- Wipes the floor behind a robot vacuum cleaner, and is taken off for washing.
- Datum: the robot's centre; y to the tail, in mm.
- Holder: a flat plate whose face is 5 above the floor. Its rear edge is an arc of radius 155. Ahead of y 59 it steps down to 1.6 above the floor.
- A small support roller under the tail stands in a slot of the plate, 30 wide, from y 129 to the rear edge. With its mounts it is 25 wide, and the cloth must not touch it.
- Hook tape, 150 x 16, lies flush in the plate, centred at y 102.
- Water drips through four holes in the plate at y 70, x -72, -24, 24 and 72, at 1 to 4 ml a minute, and should spread over the width.
- The robot drives at 0.3 m/s and turns on the spot. The cloth should rub without lifting the driving wheels.
- The two driving wheels stand at y 0 and carry about 10 N each; a caster stands at y -119. If the tail rises, springs still press the wheels down with 7 N each.
- Tap water, mild detergent, machine washing.
- One with each robot, 100,000 a year.

The cloth has to soak, spread, rub and cling to hook tape. A thick microfibre felt does all four: its fibres carry water sideways from the drip holes, and its looped back grips the hooks. No sewn parts are needed, so a steel-rule die cuts it from the roll in one stroke.

It is 6 mm thick in a gap of 5 mm. The floor is to press the nap by 1 mm, which keeps it in contact over small hollows. This takes weight off the wheels, so the nap must be soft. The cloth covers 194 cm²: a felt that yields 1 mm only at 1 kPa would push up with 19 N, against 20 N on both wheels. The tail would ride up on it, and leave the wheels to their springs. Order a felt whose nap yields the 1 mm under 0.15 kPa, which is 150 g on 10 x 10 cm. It then pushes with 3 N and, as it lies behind the wheels, takes some 5 N of the 20 off them.

The front edge is straight at y 59.5, half a millimetre behind the holder's step. The step is 3.4 mm high and shields the upper part of the edge. The lower 2.6 mm of the free nap stand below it, and the hook tape begins only 34 mm further back, so a sharp threshold can still catch the edge and fold it under. The edge is 288 mm long, so a second row of hook tape, 8 wide and let into the plate at y 64, must hold it nearly from corner to corner: a strip 174 long in the middle, and one 22 long on each side, from x 114 to 136. The gaps between them spare the roots of the holder's pegs and hooks. The front corners are rounded by 6 mm.

At the rear it follows an arc of 156 mm and stands 1 mm past the plate, so the plate's hard edge stays covered. Its notch for the roller is 28 mm wide, again 1 mm past the plate on each side.

The model, in CadQuery:

```python
"""Mop cloth."""

import cadquery as cq

RADIUS = 165
AXLE = (2.5, 22)
TAIL_RAMP_Y = 132
MOP_R = 155
CLOTH_Y = 59.5
CLOTH_T = 6


def mop_plan(front, thickness, grow=0):
    """Notched for the tail roller."""
    keep = (
        cq.Workplane("XY", origin=(0, front, 0))
        .box(2 * RADIUS, RADIUS - front, thickness, centered=(True, False, False))
    )
    notch_y = TAIL_RAMP_Y - 3 + grow
    notch = (
        cq.Workplane("XY", origin=(0, notch_y, 0))
        .box(AXLE[1] + 8 - 2 * grow, RADIUS - notch_y, thickness, centered=(True, False, False))
        .edges("|Z")
        .fillet(3 - grow)
    )
    return (
        cq.Workplane("XY")
        .circle(MOP_R + grow)
        .extrude(thickness)
        .intersect(keep)
        .edges("|Z")
        .fillet(5 + grow)
        .cut(notch)
    )


cloth = mop_plan(CLOTH_Y, CLOTH_T, 1)

result = cloth
```
